Please draw the seal between a servo motor's terminal box and its cast lid. Coolant spray and oil mist reach it from outside, and the housing below may get as hot as 100 °C.

The box's opening is 43.2 mm wide and 74.8 long. Each corner is notched by 6.3 across and 6.1 along, to pass inside an M4 lid screw. The screws' centres lie 43.4 apart across and 75.4 along, about the same middle. The seal lies in a rebate in the lid, which follows the opening 3.4 mm outside it and is open toward the box. With the lid screwed down metal to metal, the rebate leaves a gap of 1.6 mm.

Fitters lift the lid to change cables, often overhead, so the seal must stay in it. We use 12,000 a year.

The metal faces fix the gap at 1.6 mm, so the thickness sets the squeeze. A 2 mm sheet is squeezed by a fifth, enough to follow a cast face without straining four M4 screws.

The frame follows the opening and is 3.2 mm wide. Squeezed from 2 mm to 1.6, the rubber keeps its volume and grows to about 4 mm wide. The rebate leaves 0.2 for that outside the frame; the other 0.6 bulges inward into the open box, which has room for it. At the notched corners its outer edge still passes almost 1 mm clear of a 4.5 mm screw hole, so the seal stays inside the screws and needs no holes of its own.

Fluororubber stands both the oil and the 100 °C. I cut the frame from self-adhesive sheet on a steel-rule die. The shape is flat, so a mould would add nothing, and the adhesive keeps the frame in the lifted lid.

CAD program (CadQuery, mm):

```python
"""Lid gasket, flat on XY. Y counts from the motor's flange face, so the opening's middle lies at X = 0, Y = 191."""

import cadquery as cq

LID_SCREW_X = 21.7
LID_SCREW_Z = (153.3, 228.7)
BOX_HALF = 21.6
BOX_CORNER = 6.4
GASKET_W = 3.2
GASKET_T = 2


def box_opening(more=0):
    """The terminal box's opening, which passes inside the four lid screws; more widens it all round."""
    front, rear = LID_SCREW_Z
    side, inner, reach = BOX_HALF + more, LID_SCREW_X - BOX_CORNER + more, BOX_CORNER - more
    plane = cq.Workplane("XY", origin=(0, (front + rear) / 2, 0))
    across = plane.rect(2 * side, rear - front - 2 * reach).extrude(GASKET_T)
    along = plane.rect(2 * inner, rear - front - 0.6 + 2 * more).extrude(GASKET_T)
    inside_corners = cq.selectors.BoxSelector(
        (-inner - 1, front + reach - 1, -1), (inner + 1, rear - reach + 1, GASKET_T + 1)
    )
    return (
        across.union(along)
        .edges("|Z").edges(inside_corners).fillet(4.8 - more)
        .edges("|Z and (<X or >X or <Y or >Y)").fillet(1 + more)
    )


result = box_opening(GASKET_W).cut(box_opening())
```
